- Closes the blind end of an air cylinder and slows its piston at the end of the stroke. 400 a year.
- Datum: the barrel's end face and axis. The bore is Ø80; four M10 threads lie on a 70 mm square. The barrel is 88 mm across.
- The piston's face stops 6 mm inside the barrel. A Ø32 spear on it reaches 19 mm past the barrel's end.
- A bought one-way cushion ring closes round the spear. Its Ø46 buffer, 1 mm thick, lies 5 mm inside the barrel; behind it a Ø42 rim, 4 mm thick, starts 1.5 mm deeper.
- One side takes a G3/8 fitting and an M8 × 1 needle with a sealed Ø6 body, which meters the trapped air.
- Pressure: up to 10 bar, which is 5.0 kN on the bore.
- Screw heads may not stand out at the back.

The cap has to seal the bore, house the cushion and carry two air ways, so I mill it from 6061-T6, from both sides. It is 94 mm square, which covers the barrel by 3 mm all round, and 27 mm thick, which leaves about 5 mm of metal on each side of the G3/8 thread, and 2 mm where a recess in the back overlaps the thread's inner end.

A Ø79.8 spigot, 5 mm long, centres it in the bore and carries an O-ring. The Ø36 pocket is 26 mm deep, so the spear's tip stays 2 mm off its floor. The floor is 6 mm thick; at 10 bar it bends to about 7 MPa.

Port and needle share one side, 21 mm apart. The G3/8 core is drilled 15.25 mm before tapping; 15.5 mm would be 0.1 mm over the largest that the thread allows. A Ø3 hole leads air from the bore to the needle, outside the Ø46 buffer, and a Ø4.5 way takes it on into the pocket. Counterbores 10.5 mm deep sink the M10 heads. Four shallow recesses in the back save weight.

CAD program (FreeCAD, mm):

```python
"""Cylinder base. Its back is z = 0; the barrel's end face meets it at z = -27, and the barrel lies below."""

import FreeCAD as App
import Part
from FreeCAD import Vector

# threads: d, pitch, drill
M8F = (8, 1, 7)
G38 = (16.66, 1.337, 15.25)  # ISO 228 allows a core of 15.395 at most
CLEAR = {3: 3.4, 4: 4.5, 8: 9, 10: 11, 12: 13.5, 16: 16.5}
LEAD = 0.5  # lead-in chamfer
POINT = 0.3  # a drill's point, in diameters
bore, side, bolts, base, port, needle = 80, 94, 70, 27, 9, -12
CAP_R = 6
SPIGOT = 5
SPIGOT_PLAY = 0.2
CAP_GROOVE_W = 2
CAP_GLAND = 1.15
POCKET_D = 36
POCKET_FLOOR = 6
CUSHION_GROOVE_D = 42
CUSHION_GROOVE_W = 4
CUSHION_GROOVE_AT = 1.5
COUNTERBORE_D = 17
COUNTERBORE_H = 10.5
RECESS, RECESS_AT, RECESS_DEEP, RECESS_R = (16, 34), 30, 3, 5  # four lightening recesses in a base
PORT_TAP, PORT_DEEP, PORT_WAY = 10, 13, 8
NEEDLE_TAP, NEEDLE_DEEP, NEEDLE_WAY, NEEDLE_REACH, BYPASS_D, BYPASS_IN = 9, 21, 4.5, 42, 3, 18
NEEDLE_BORE = 6
X = Vector(1, 0, 0)
Z = Vector(0, 0, 1)
SIDES = (-1, 1)


def corners(a):
    return [(i * a / 2, j * a / 2) for i in SIDES for j in SIDES]


def rounded_block(length, width, deep, r):
    """A block with rounded corners, centred on the z axis, from z = 0 down."""
    block = Part.makeBox(length, width, deep, Vector(-length / 2, -width / 2, -deep))
    upright = [e for e in block.Edges if abs(e.CenterOfMass.z + deep / 2) < 1e-6]
    return block.makeFillet(r, upright)


def peg(d, start, along, long):
    return Part.makeCylinder(d / 2, long, start, along)


def ring(outside, inside, z, high):
    start = Vector(0, 0, z)
    return peg(outside, start, Z, high).cut(peg(inside, start, Z, high))


def hole(start, along, d, depth):
    """A drilled hole with its point; depth is that of the full diameter."""
    tip = Part.makeCone(d / 2, 0, POINT * d, start + along * depth, along)
    return peg(d, start, along, depth).fuse(tip)


def tapped(start, along, thread, long, depth):
    return [hole(start, along, thread[2], depth), peg(thread[0], start, along, long)]


def cap_holes():
    """The port, and the needle's way round the spear: from the bore, past the needle, into the pocket."""
    port_at = Vector(side / 2, -port, -base / 2)
    needle_at = Vector(side / 2, -needle, -base / 2)
    inward = X * -1
    bypass = Vector(side / 2 - BYPASS_IN, -needle, -base - SPIGOT)
    return [
        *tapped(port_at, inward, G38, PORT_TAP, PORT_DEEP),
        hole(port_at, inward, PORT_WAY, side / 2 - 6),
        *tapped(needle_at, inward, M8F, NEEDLE_TAP, NEEDLE_TAP + 1.6),
        hole(needle_at, inward, NEEDLE_BORE, NEEDLE_DEEP),
        hole(needle_at, inward, NEEDLE_WAY, NEEDLE_REACH),
        hole(bypass, Z, BYPASS_D, base / 2 + SPIGOT),
    ]


end = -base - SPIGOT
spigot = peg(bore - SPIGOT_PLAY, Vector(0, 0, end), Z, SPIGOT)
spigot = spigot.makeChamfer(LEAD, [e for e in spigot.Edges if abs(e.CenterOfMass.z - end) < 1e-6])
piece = rounded_block(side, side, base, CAP_R).fuse(spigot).removeSplitter()

cuts = [ring(bore, bore - 2 * CAP_GLAND, -base - (SPIGOT + CAP_GROOVE_W) / 2, CAP_GROOVE_W)]

recess = rounded_block(*RECESS, RECESS_DEEP, RECESS_R).translated(Vector(RECESS_AT, 0, 0))
cuts += [recess.rotated(Vector(0, 0, 0), Z, 90 * i) for i in range(4)]

cuts.append(peg(POCKET_D, Vector(0, 0, end), Z, base + SPIGOT - POCKET_FLOOR))
cuts.append(peg(CUSHION_GROOVE_D, Vector(0, 0, end + CUSHION_GROOVE_AT), Z, CUSHION_GROOVE_W))

for x, y in corners(bolts):
    cuts.append(peg(CLEAR[10], Vector(x, y, -base), Z, base))
    cuts.append(peg(COUNTERBORE_D, Vector(x, y, -COUNTERBORE_H), Z, COUNTERBORE_H))

cuts += cap_holes()

for tool in cuts:
    piece = piece.cut(tool)

result = piece.removeSplitter()
Part.show(result)
```
